Operators in gloves open smoked acrylic doors, 5 mm thick, many times a shift against a magnet catch that needs a pull of about 20 N. Each door needs a grip on its outer face, near the free edge, that finger and thumb can pinch. The same part should serve upright or level, and the acrylic must not be weakened. Each machine has three such doors, which makes 360 grips a year.

Holes would start cracks in acrylic, so the grip is stuck on with tape, and the tape sets its shape. A leg of 28 x 150 mm, less 4 mm for the bend, gives 3600 mm² of bond; a 20 N pull loads it with only 0.006 MPa on average.

From one long edge a lip stands out 14 mm, which leaves 12 mm above the leg for a gloved finger and thumb. At 150 mm long, it can be caught anywhere without looking.

Stainless steel, 2 mm thick, needs no paint that gloves and cleaning would wear off. The part is a laser-cut rectangle with two rounded corners and one bend. It has no holes and is the same from either end, so it fits upright or level.

Square corners and raw laser-cut edges on the lip could tear a glove or cut a finger. So its two free corners are rounded to 5 mm in the blank, and all edges of the part are deburred and broken by about 0.3 mm.

The model, in build123d:

```python
"""Door grip."""

from build123d import *

SHEET = 2


def span(size):
    return size if isinstance(size, tuple) else (-size / 2, size / 2)


GRIP = (150, 28)
LIP_ROUND = 5  # spares gloves and fingers; all edges are also deburred and broken by 0.3


def fold(line, width, plane=Plane.XY, thick=SHEET, radii=None):
    """A strip folded along a line; its metal lies to the left. The inside radii are one thickness, unless they are given."""
    points = [Vector(*point) for point in line]
    lefts = [Vector(a.Y - b.Y, b.X - a.X).normalized() for a, b in zip(points, points[1:])]
    pairs = list(zip([lefts[0], *lefts], [*lefts, lefts[-1]]))
    others = [point + (a + b) * (thick / (1 + a.dot(b))) for point, (a, b) in zip(points, pairs)]
    start, end = span(width)
    with BuildSketch(plane.offset(start)) as section:
        Polygon(*points, *others[::-1], align=None)
        for point, other, (a, b), radius in zip(points[1:-1], others[1:], pairs[1:], radii or [thick] * len(line)):
            inner, outer = (other, point) if a.cross(b).Z > 0 else (point, other)
            fillet(section.vertices().sort_by_distance(inner)[0], radius)
            fillet(section.vertices().sort_by_distance(outer)[0], radius + thick)
    extrude(section.sketch, amount=end - start, dir=plane.z_dir)


line = [(-GRIP[1], 0), (0, 0), (0, 14)]
width = GRIP[0]
plane = Plane.YZ
thick = SHEET

with BuildPart() as piece:
    fold(line, width, plane, thick)
    fillet(piece.edges().filter_by(Axis.Y).group_by(Axis.Z)[-1], LIP_ROUND)  # the lip's free corners

result = piece.part
```
